Small USB cameras on a robot sit in open-backed cases. This lid closes a case, holds the board and takes the pull of the lead.

Datum: middle of the board's front face, z toward the scene.
- Case: 38 mm square with 5 mm corners. Its rear edge is at z −8 and its room is 33 mm square.
- Board: 32 mm square and 1.6 mm thick, resting on four bosses with pilot holes for 2.2 x 9.5 mm tapping screws, in a 28 mm square. The bosses are 5.5 mm deep.
- The plug on the board's back is 10 x 5 mm, centred at y 5, and reaches z −7. Its 3.2 mm lead leaves straight back.
- The lead moves with the arm; no pull may reach the plug. A 2.5 mm cable tie is available.
- 150 a year.

One set of screws should hold both lid and board. Four 7 mm pillars reach from the lid to the board's back and press it onto the bosses. They are 7.2 mm long and leave 0.8 mm between lid and case, so that the pressure lands on the board. The board may be 0.16 mm thin, and pillars and case 0.3 mm off each, 0.76 mm in all; with a gap of only 0.1 mm the lid could land on the case and leave the board loose.

The screw heads are sunk into the pillars, with 3 mm of nylon under them. With the 1.6 mm board, 4.9 mm of a 9.5 mm screw is left to bite in the 5.5 mm boss.

The plate is 2 mm thick and follows the case's outline. A 12 x 10 mm opening passes the plug. At its edge a post, 5 x 6 mm, stands 7.2 mm out of the back, its face just touching the lead's side. The tie binds the lead to this post, which takes the pull. On a smooth post only friction would keep the tie from sliding off the end, 1.75 mm away; the pull would then reach the plug. So each flank of the post beside the lead has a notch for the tie, 3 mm wide and 1 mm deep, at z −15. Pillars, plate and post are one PA12 print, laid flat.

The part in OpenSCAD (millimetres):

```openscad
// Camera lid.

$fn = 96;
eps = 0.01;

CLEAR = 2.6;  // clearance holes
HEAD_BORE = 4.8;
USB_LEAD = 3.2;
CAMERA_HOLES = 28;
CAMERA_CASE = 38;
// the lead is tied to a post on the lid
CAMERA_LEAD_Y = 5;
TIE_POST = [5, 6];
TIE_Z = -15;
TIE_NOTCH = [3, 1];  // width and depth; it keeps the tie from sliding off the post

module grid_of(a, b) {
    for (i = [-1, 1], j = [-1, 1])
        translate([i * a / 2, j * b / 2, 0])
            children();
}

module block(x0, x1, y0, y1, z0, z1) {
    translate([x0, y0, z0])
        cube([x1 - x0, y1 - y0, z1 - z0]);
}

module rounded_square(size, r) {
    offset(r = r)
        square(size - 2 * r, center = true);
}

// A square plate with rounded corners and a chamfer around its underside.
module plate(size, r, thickness, chamfer) {
    hull()
        grid_of(size - 2 * r, size - 2 * r) {
            cylinder(r1 = r - chamfer, r2 = r, h = chamfer);
            translate([0, 0, chamfer])
                cylinder(r = r, h = thickness - chamfer);
        }
}

// Clearance holes under screw heads, counterbored from below.
module bored_holes(grip, above) {
    translate([0, 0, -eps])
        cylinder(d = CLEAR, h = grip + 2 * eps);
    translate([0, 0, -above])
        cylinder(d = HEAD_BORE, h = above);
}

module tie_post() {
    face = CAMERA_LEAD_Y - USB_LEAD / 2;
    difference() {
        block(-TIE_POST[0] / 2, TIE_POST[0] / 2, face - TIE_POST[1], face, TIE_Z - 3, -8.8);
        // notches for the tie
        for (k = [0, 1])
            mirror([k, 0, 0])
                block(TIE_POST[0] / 2 - TIE_NOTCH[1], TIE_POST[0] / 2 + eps,
                      face - TIE_POST[1] - eps, face + eps,
                      TIE_Z - TIE_NOTCH[0] / 2, TIE_Z + TIE_NOTCH[0] / 2);
    }
}

module camera_lid() {
    difference() {
        union() {
            // 0.8 behind the case, so that the pillars press on the board
            translate([0, 0, -10.8])
                plate(CAMERA_CASE, 5, 2, 1);
            translate([0, 0, -8.8 - eps])
                grid_of(CAMERA_HOLES - 2.4, CAMERA_HOLES - 2.4)
                    linear_extrude(7.2 + eps)
                        rounded_square(7, 2);
        }
        translate([0, 0, -4.6])
            grid_of(CAMERA_HOLES, CAMERA_HOLES)
                bored_holes(3, 7);
        block(-6, 6, 0, 10, -11, -8);  // for the lead's plug
    }
    tie_post();
}

camera_lid();
```
